The socket frame carries a wearer of up to 125 kg (1,230 N) on a prosthetic leg, with about 600 N of that on a seat at the back of the brim, on the side toward the other leg. Heights count from the top of the round adapter plate that it stands on, 66 mm across. Four M6 screws on a 36 mm square pass through 12 mm sleeves, 10 mm long, into a 68 mm anchor plate lying 10 mm up. Inside hangs a flexible inner socket, scanned from each wearer; here it measures about 162 by 143 mm at 222 mm, and its brim ends at 345 mm. The thigh muscles must be free to bulge at front and back from 60 to 195 mm. A suction valve with a 20 mm stem and a 28 mm flange sits 41 mm up, 12 mm forward and 50 mm toward the other leg, pointing that way and 14° down. At 128° of knee bend the socket frame's lower back edge lands on the knee frame and stops it; kneeling takes 125°, so that edge must not land before then. It is worn outdoors; 1,500 a year, no two alike.

No two frames share a shape, so a mould would serve once. I print the frame in PA12 from the scan and paint it.

The muscles need openings, so two windows leave an outer strut about 53 mm wide and an inner one of about 85. The windows slant apart by 7° each to give the inner strut that width. Nylon is soft, so thickness follows the load: struts of 4.5 to 11.5 mm, and a ring of 4.5 to 7 mm below the brim to hold the windows' upper edge. I estimate that 600 N on the seat moves it 3 to 5 mm, which a test must confirm.

The floor is 10 mm thick, level with the sleeves, so the screws clamp metal and the nylon cannot creep under them. Sleeve holes are 12.4 mm, a 33 mm eye lightens the middle, and a shallow recess locates the plate. The valve gets a 20.6 mm hole and a 28.6 mm opening for its flange.

CAD program (build123d, mm):

```python
"""Socket frame. z counts from the knee axis, 106.5 below the top of the adapter plate; x points to the heel, y to the other leg.
Last of all the solid is tilted by BUILD_TILT about x, as it is printed."""

import math
from bisect import bisect
from build123d import *

def sin(degrees):
    return math.sin(math.radians(degrees))


def cos(degrees):
    return math.cos(math.radians(degrees))


PLATE_R = 33
PLATE_T = 4
PLATE_Z = 102.5
PLATE_SQUARE = 36
FLOOR_T, FLOOR_EYE, FLOOR_SLEEVE = 10, 33, (12, 6.4)  # the screws tighten on metal sleeves through the socket's floor
ANCHOR_Z = PLATE_Z + PLATE_T + FLOOR_T
ANCHOR_T = 6.35
SOCKET_ROWS = [(102, -35, 35, 35), (109, -44, 39, 41), (121, -57, 43, 48), (140, -70, 46, 55), (164, -77, 51, 61), (206, -82, 61, 67),
               (243, -85, 68, 71), (300, -89, 77, 76), (328, -92, 83, 78), (357, -94, 89, 80), (400, -97, 94, 82), (460, -99, 97, 84)]
SOCKET_FULL = 2.1
SOCKET_PLAY = 0.5
SOCKET_WALLS = [(102, 6, 6, 6), (130, 4.5, 7, 4.5), (175, 8, 11.5, 8), (230, 8.5, 8.5, 7), (300, 5, 7, 4.5), (350, 6.5, 7, 5), (400, 7, 7, 6), (460, 3, 3, 3)]
LINER_FLOOR = ANCHOR_Z + ANCHOR_T + 0.1
LINER_CUP = [(0, 11), (5, 6), (12, 2), (27, 0)]  # height above that floor, and how far the round end draws in
LINER_FLARE = [(180, 55, 15, 1, 20), (0, 40, 15, 1, 20), *[(at, 40, 11, 1, 20) for at in (42, 82, 122)]]
FRAME_BRIM = [(0, 353), (45, 346), (90, 342), (135, 346), (180, 353), (202, 356), (215, 364), (228, 378), (240, 395), (246, 416), (251, 433), (259, 440),
              (268, 442), (278, 438), (285, 427), (289, 409), (295, 393), (307, 377), (324, 362), (344, 353)]
WINDOWS = [[(-120, 285), (-78, 300), (-60, 303), (-43, 295), (-33, 274), (-30, 238), (-31, 201), (-37, 181), (-50, 171), (-66, 166), (-120, 160)],
           [(120, 275), (75, 298), (60, 303), (42, 297), (30, 281), (24, 246), (22, 214), (26, 188), (35, 174), (47, 165), (120, 150)]]
WINDOW_Y, WINDOW_SLANT = -65, 7  # from the outer wall on the windows draw apart, so the inner strut under the seat is wider
BUILD_TILT = 11  # the frame leans so in the powder bed
VALVE_AT = (-12, 50, 147)
VALVE_DIP = 14
VALVE_STEM = 20
VALVE_FLANGE = 28
VALVE_SEAT = 5
SUCTION_PORT = Pos(VALVE_AT) * Rot(-90 - VALVE_DIP, 0, 0)
SIDES = (-1, 1)
UP = (Align.CENTER, Align.CENTER, Align.MIN)
DOWN = (Align.CENTER, Align.CENTER, Align.MAX)


def between(rows, at):
    """The row whose first number is at, on curves through the given rows that never overshoot."""
    rates = [[(v - u) / (b[0] - a[0]) for u, v in zip(a, b)] for a, b in zip(rows, rows[1:])]
    slopes = [rates[0], *([2 * p * q / (p + q) if p * q > 0 else 0 for p, q in zip(a, b)] for a, b in zip(rates, rates[1:])), rates[-1]]
    k = min(max(bisect([r[0] for r in rows], at) - 1, 0), len(rows) - 2)
    h = rows[k + 1][0] - rows[k][0]
    t = (at - rows[k][0]) / h
    return [(1 + 2 * t) * (1 - t) ** 2 * a + t * (1 - t) ** 2 * h * p + t * t * (3 - 2 * t) * b + t * t * (t - 1) * h * q
            for a, b, p, q in zip(rows[k], rows[k + 1], slopes[k], slopes[k + 1])]


def steps(start, end, count):
    return [start + (end - start) * k / (count - 1) for k in range(count)]


def ease(t):
    t = min(max(t, 0), 1)
    return t * t * (3 - 2 * t)


def oval(front, back, half, full, widest=None, count=32, back_full=None):
    """Points (u, v) round an oval; fullness 2 is an ellipse, 3 is fuller."""
    widest, points = (front + back) / 2 if widest is None else widest, []
    for turn in steps(0, 360, count + 1)[:-1]:
        reach, n = (back - widest, back_full or full) if cos(turn) > 0 else (widest - front, full)
        r = (abs(cos(turn)) ** n + abs(sin(turn)) ** n) ** (-1 / n)
        points.append((widest + reach * r * cos(turn), half * r * sin(turn)))
    return points


def hoop(points):
    return Wire([Edge.make_spline([Vector(p) for p in points], periodic=True, parameters=list(range(len(points) + 1)))])


def skin(hoops):
    return Solid.make_loft([hoop(points) for points in hoops])


def brim_height(line, bearing):
    return between([(at + turn, z) for turn in (-360, 0, 360) for at, z in line], bearing)[1]


def socket_hoop(z, inside=False, liner=False):
    """The section at z of the frame's outside, of its inside, or of the inner socket's outside."""
    row, above, walls = between(SOCKET_ROWS, z), between(SOCKET_ROWS, z + 1), between(SOCKET_WALLS, z)
    front, back, inner, outer = (row[k] + way * (inside * wall + liner * SOCKET_PLAY) * math.hypot(1, above[k] - row[k])
                                 for k, way, wall in ((1, 1, walls[1]), (2, -1, walls[1]), (3, -1, walls[2]), (3, -1, walls[3])))
    cup = between(LINER_CUP, z - LINER_FLOOR)[1] if liner and z < LINER_FLOOR + LINER_CUP[-1][0] else 0
    points = []
    for x, y in oval(front + cup, back - cup, (inner + outer) / 2 - cup, SOCKET_FULL):
        y += (inner - outer) / 2
        bearing = math.degrees(math.atan2(y, x))
        free = z - brim_height(FRAME_BRIM, bearing)
        out = liner * sum(rise * ease(1 - abs((bearing - at + 180) % 360 - 180) / spread) * ease((free - low) / (high - low)) for at, spread, rise, low, high in LINER_FLARE)
        points.append(Vector(x + out * cos(bearing), y + out * sin(bearing), z))
    return points


def above_brim(line):
    """All that lies above a trim line round the socket."""
    rims = [hoop([(r * cos(a), r * sin(a), brim_height(line, a)) for a in steps(90, 450, 73)[:-1]]).edge() for r in (45, 135)]
    return Solid.extrude(Face.make_surface_from_curves(*rims), (0, 0, 150))


def socket_levels(start, end):
    return [start + (end - start) * t**1.5 for t in steps(0, 1, 26)]


def with_valve_flat(shape, inset):
    return shape.split(Plane(SUCTION_PORT).offset(-VALVE_SEAT - inset), Keep.BOTTOM)


with BuildPart() as frame:
    add(skin([socket_hoop(z) for z in socket_levels(SOCKET_ROWS[0][0], 456)]))
    add(with_valve_flat(skin([socket_hoop(z, True) for z in socket_levels(ANCHOR_Z, 458)]), -0.2), mode=Mode.SUBTRACT)
    add(above_brim(FRAME_BRIM), mode=Mode.SUBTRACT)
    for side, edge in zip(SIDES, WINDOWS):
        with BuildSketch(Plane.XZ.offset(-WINDOW_Y)):
            with BuildLine():
                Spline(*edge)
                Line(edge[-1], edge[0])
            make_face()
        extrude(amount=170, dir=(side * sin(WINDOW_SLANT), cos(WINDOW_SLANT), 0), both=True, mode=Mode.SUBTRACT)
    with Locations((0, 0, PLATE_Z + PLATE_T)):
        Cylinder(PLATE_R + 0.3, 10, align=DOWN, mode=Mode.SUBTRACT)
        with GridLocations(PLATE_SQUARE, PLATE_SQUARE, 2, 2):
            Cylinder(FLOOR_SLEEVE[0] / 2 + 0.2, FLOOR_T, align=UP, mode=Mode.SUBTRACT)
        Cylinder(FLOOR_EYE / 2, FLOOR_T, align=UP, mode=Mode.SUBTRACT)
    with Locations(SUCTION_PORT):
        Cylinder(VALVE_FLANGE / 2 + 0.3, 20, align=UP, mode=Mode.SUBTRACT)
        Cylinder(VALVE_STEM / 2 + 0.3, 20, mode=Mode.SUBTRACT)
    add(frame.part, rotation=(BUILD_TILT, 0, 0), mode=Mode.REPLACE)

result = frame.part
```
